Between a robot's elbow gearbox and the reducer that rolls its forearm, we need a rigid hollow link. Datum: the gearbox's front face, on the shaft axis.

- **Gearbox:** a 180 mm recess, 5.56 mm deep, with an O-ring of 2 mm cord at its floor; eight M10 threads on a 234 mm circle; an 8 mm dowel midway between two.
- **Reducer:** its flange, 165 mm across, seats 263 mm ahead of the datum. The body behind it is 124 mm across and 30 mm long. Sixteen M6 screws on a 152 mm circle hold it.
- **Shaft:** 38 mm, turning on the axis through the whole link. The reducer's grease must stay apart from the gearbox's and be refillable. A 38 × 50 × 7 seal is available.

Peak loads: 3,400 N m bending, 750 N m twist. Every kilogram here loads the elbow motor. Volume is 400 a year.

Low weight and a closed round section point to an aluminium casting. I take A356 in the T6 temper, sand cast round a core, with both ends turned.

The outside is 165 mm, flush with the reducer's flange, and the wall is 8 mm. At the full bending load the stress is 3,400 N m / 148 cm³ = 23 MPa, so the section is chosen for stiffness.

At the rear an 18 mm flange, 260 mm across, takes the M10 screws. A 4 mm spigot centres it and presses the O-ring. At the front the wall thickens to about 20 mm round the 124 mm seat, to hold the M6 threads.

A 12 mm bulkhead behind the reducer carries the shaft seal and makes a separate grease room. It leaves 12 mm free behind the reducer's body, and a tapped port in the side fills that space.

CAD program (CadQuery, mm):

```python
"""Upper arm tube. Along its own z, which points to the reducer; the datum, the gearbox's front face, lies at z = 215. The flange, the pilot, the far end and the seats of reducer and seal are turned."""

import math
import cadquery as cq

LEAD_IN = 0.5
PILOT_PLAY = 0.03
POINT_ANGLE = 140
PLUG = 10
PLUG_PITCH = 1


def ring(diameter, count, first=0):
    angles = [math.radians(first + 360 * k / count) for k in range(count)]
    return [(diameter / 2 * math.cos(a), diameter / 2 * math.sin(a)) for a in angles]


J4_CASE, J4_BOLTS = 124, ring(152, 16, 11.25)
PILOT_DEEP = 4
COVER_FRONT = 215
TUBE_FLANGE_D, TUBE_FLANGE_THICK, TUBE_PILOT, TUBE_D, TUBE_WALL, TUBE_END, TUBE_SEAM = 260, 18, 180, 165, 8, 478, 380
TUBE_SCREWS = ring(234, 8, 11.25)
TUBE_DOWEL = ring(234, 16, 11.25)[5:6]
BULKHEAD, J4_SEAL = (424, 436), (38, 50, 7)
TUBE_PLUG_X, TUBE_PLUG_R = BULKHEAD[1] + 7, TUBE_D / 2 - 2
TUBE_BACK = COVER_FRONT + TUBE_FLANGE_THICK
TUBE_COLLAR = 10


def lathe(profile, origin=(0, 0, 0)):
    """A solid of revolution about Z from (radius, z) points."""
    return cq.Workplane("XZ", origin=origin).polyline(profile).close().revolve(360, (0, 0, 0), (0, 1, 0))


def drill_point(diameter):
    return diameter / 2 / math.tan(math.radians(POINT_ANGLE / 2))


outer, inner = TUBE_D / 2, TUBE_D / 2 - TUBE_WALL
pilot, rear = (TUBE_PILOT - PILOT_PLAY) / 2, COVER_FRONT - PILOT_DEEP
case, seal, passage = J4_CASE / 2, J4_SEAL[1] / 2, J4_SEAL[0] / 2 + 2

# the bulkhead's underside falls by 3 from r = 19 to the wall, which it meets in a round
corner = 12
slope = math.atan(3 / (inner - 19))
round_r = inner - corner
round_z = BULKHEAD[0] - 3 + corner * math.tan(slope) - corner / math.cos(slope)
halfway = (math.pi / 2 - slope) / 2

tube = (
    cq.Workplane("XZ")
    .polyline([
        (inner, rear),
        (pilot - LEAD_IN, rear),
        (pilot, rear + LEAD_IN),
        (pilot, COVER_FRONT),
        (TUBE_FLANGE_D / 2, COVER_FRONT),
        (TUBE_FLANGE_D / 2, TUBE_BACK),
        (outer + TUBE_COLLAR, TUBE_BACK),
        (outer + 1, TUBE_BACK + TUBE_COLLAR - 1),
        (outer + 1, TUBE_BACK + TUBE_COLLAR - 9 / 16),
        (outer, TUBE_BACK + TUBE_COLLAR),
        (outer, TUBE_SEAM - 1.5),
        (outer - 1, TUBE_SEAM),
        (outer, TUBE_SEAM + 1.5),
        (outer, TUBE_END),
        (case + LEAD_IN, TUBE_END),
        (case, TUBE_END - LEAD_IN),
        (case, BULKHEAD[1]),
        (seal + LEAD_IN, BULKHEAD[1]),
        (seal, BULKHEAD[1] - LEAD_IN),
        (seal, BULKHEAD[1] - J4_SEAL[2]),
        (passage, BULKHEAD[1] - J4_SEAL[2]),
        (passage, BULKHEAD[0] - (passage - 19) * math.tan(slope)),
        (round_r + corner * math.sin(slope), round_z + corner * math.cos(slope)),
    ])
    .threePointArc(
        (round_r + corner * math.cos(halfway), round_z + corner * math.sin(halfway)),
        (inner, round_z),
    )
    .close()
    .revolve(360, (0, 0, 0), (0, 1, 0))
)

# flange screws
tube = tube.cut(
    cq.Workplane("XY", origin=(0, 0, COVER_FRONT)).pushPoints(TUBE_SCREWS).circle(11 / 2).extrude(TUBE_FLANGE_THICK + 1)
)

# reducer screws
tapped = lathe([(0, -18 - drill_point(5)), (2.5, -18), (2.5, -16), (3, -16), (3, 0), (0, 0)]).val()
tube = tube.cut(
    cq.Workplane("XY", origin=(0, 0, TUBE_END)).pushPoints(J4_BOLTS).eachpoint(lambda loc: tapped.moved(loc))
)

# dowel
tube = tube.cut(
    lathe([(0, 0), (4, 0), (4, 10), (3.9, 10), (3.9, 11), (0, 11 + drill_point(8))], (*TUBE_DOWEL[0], COVER_FRONT))
)

# home mark
mark = (0, outer - 3, TUBE_END)
notch = cq.Workplane("XZ", origin=mark).polyline([(0, -1.5), (2.5, 1), (-2.5, 1)]).close().extrude(-6)
tube = tube.cut(notch.union(lathe([(0, -1.5), (2.5, 1), (0, 1)], mark)))

# J4's inlet
inlet = (0, -TUBE_PLUG_R, TUBE_PLUG_X)
plug_seat = cq.Workplane("XZ", origin=inlet).circle(18 / 2).extrude(3)
thread = cq.Workplane("XZ", origin=inlet).circle(PLUG / 2).extrude(-11)
drilled = cq.Workplane("XZ", origin=inlet).circle((PLUG - PLUG_PITCH) / 2).extrude(-22)
tube = tube.cut(plug_seat).cut(thread).cut(drilled)

result = tube
```
